- Job: carry heat through the steel floor of a sealed motor bay. One piece goes on each face of the floor, back to back: 80 a year for 40 robots.
- Duty: about 100 W through the pair, with the bay's air 25 K above the air outside. Fans move the air inside; outside the robot drives at 5 km/h.
- Floor: flat, 3 mm thick, 270 long between two cross walls and 456 wide.
- Air inside returns lengthwise through a slot in the front wall, 300 wide, from 8 to 52 mm above the floor.
- Room: 70 mm above the floor, up to the motors; 30 mm below it, for ground clearance.
- Outside: wet sand, stones, hosing. The floor must stay watertight.

100 W at 25 K means 4 W/K through two pieces in series, so each face needs much more surface than the bare floor. A comb gives it: 36 fins, 3 thick and 25 high at 10 pitch, on a 5 mm base. Over 260 x 380 mm that makes about 0.57 m², nearly six times the plain area. The outer face sets this size: 5 km/h is 1.4 m/s, and along 260 mm that gives only about 10 W/m²K, or 5.7 W/K. Inside, the fans' air must give some 23 W/m²K, or 13 W/K. The pair then passes 4 W/K, so about 100 W at 25 K. With 20 mm fins over 250 x 300 mm, each face would have only 0.35 m², and the pair would pass 2.4 W/K, so about 60 W. The sum has nothing to spare, so the air on both faces has to be tested. Nor can the comb grow further: 380 just passes the hull's deck opening of 384, 260 leaves 5 mm to each cross wall, and 30 is all the room below.

The section is constant, so I saw the piece from 6063 comb profile and only drill it. The fins run lengthwise, in line with the air slot. The comb stands 40 mm past the slot's 300 on each side, where the air would be slow, so I ask the front wall's designer to widen the slot to 380.

One fin is left out on each side, 115 from the middle, to make room for screw heads and nuts. Six 6.6 mm holes there let the same M6 screws clamp both combs against the floor. These screws pierce the floor, so both combs are bedded on it in heat-conducting silicone, which also seals the holes, and a bonded sealing washer goes under each screw head outside. At 30 high the piece fits above and below, so one part serves both places. It is anodised black against wet sand. The model below is of the comb alone, without the silicone and the sealing washers.

The part in build123d (millimetres):

```python
"""Heat sink."""

import math
from build123d import *

SIDES = (-1, 1)  # right, left
UP = (0, 0, 1)
CLEAR = {3: 3.4, 4: 4.5, 5: 5.5, 6: 6.6, 8: 9, 10: 11, 12: 13.5}  # ISO 273 medium
SINK, SINK_BASE, FIN_T, FIN_PITCH, SINK_SCREW = (260, 380, 30), 5, 3, 10, (85, 115)  # comb profile on both faces of the floor, as large as deck opening, cross walls and ground clearance allow


def outline(corners, plane=Plane.XY):
    """A closed sketch through corners (u, v) or (u, v, radius)."""
    if sum(a[0] * b[1] - b[0] * a[1] for a, b in zip(corners, corners[1:] + corners[:1])) < 0:
        corners = corners[::-1]
    with BuildSketch(plane) as sketch:
        Polygon(*[c[:2] for c in corners], align=None)
        for c in corners:
            if len(c) > 2 and c[2]:
                fillet(sketch.vertices().sort_by_distance((c[0], c[1], 0))[0], c[2])
    return sketch.sketch


def broken(profile):
    """A turned profile of (r, z) or (r, z, chamfer), with its chamfers cut."""
    points = []
    for k, p in enumerate(profile):
        if len(p) < 3:
            points.append(p)
            continue
        for q in (profile[k - 1], profile[(k + 1) % len(profile)]):
            share = p[2] / math.dist(p[:2], q[:2])
            points.append((p[0] + (q[0] - p[0]) * share, p[1] + (q[1] - p[1]) * share))
    return points


def section(profile):
    return outline(broken(profile), Plane.XZ)


def at(point, way):
    """A place with its z along way."""
    return Plane(origin=point, x_dir=(0, 1, 0) if abs(way[0]) > 0.99 else (1, 0, 0), z_dir=way).location if way[0] in (0, 1, -1) else Plane(origin=point, x_dir=(0, 1, 0), z_dir=way).location


def drilled(point, way, d, depth):
    return {"at": point, "along": way, "d": d, "depth": depth}


def sink(holes):
    """Cuts drilled and tapped holes, with their drill points, into the part in hand."""
    for h in holes:
        r, big, length = h["d"] / 2, h.get("tap", 0) / 2, h.get("tap_depth")
        wall = [(big, 0), (big, length), (r, length)] if big else [(r, 0)]
        revolve(at(h["at"], h["along"]) * section([(0, 0), *wall, (r, h["depth"]), (0, h["depth"] + 0.6 * r)]), Axis(h["at"], h["along"]), mode=Mode.SUBTRACT)


SINK_SCREWS = [(k * SINK_SCREW[0], s * SINK_SCREW[1]) for k in (-1, 0, 1) for s in SIDES]
FINS = [y for k in range(SINK[1] // FIN_PITCH) if abs(y := (k + 0.5) * FIN_PITCH - SINK[1] / 2) != SINK_SCREW[1]]
SINK_SECTION = [(SINK[1] / 2, SINK_BASE), *[p for y in FINS[::-1] for p in ((y + FIN_T / 2, SINK_BASE), (y + FIN_T / 2, SINK[2]), (y - FIN_T / 2, SINK[2]), (y - FIN_T / 2, SINK_BASE))],
                (-SINK[1] / 2, SINK_BASE), (-SINK[1] / 2, 0), (SINK[1] / 2, 0)]
SINK_HOLES = [drilled((*p, 0), UP, CLEAR[6], SINK_BASE + 1) for p in SINK_SCREWS]

with BuildPart() as comb:
    extrude(outline(SINK_SECTION, Plane.YZ), SINK[0] / 2, both=True)
    sink(SINK_HOLES)

result = comb.part
```
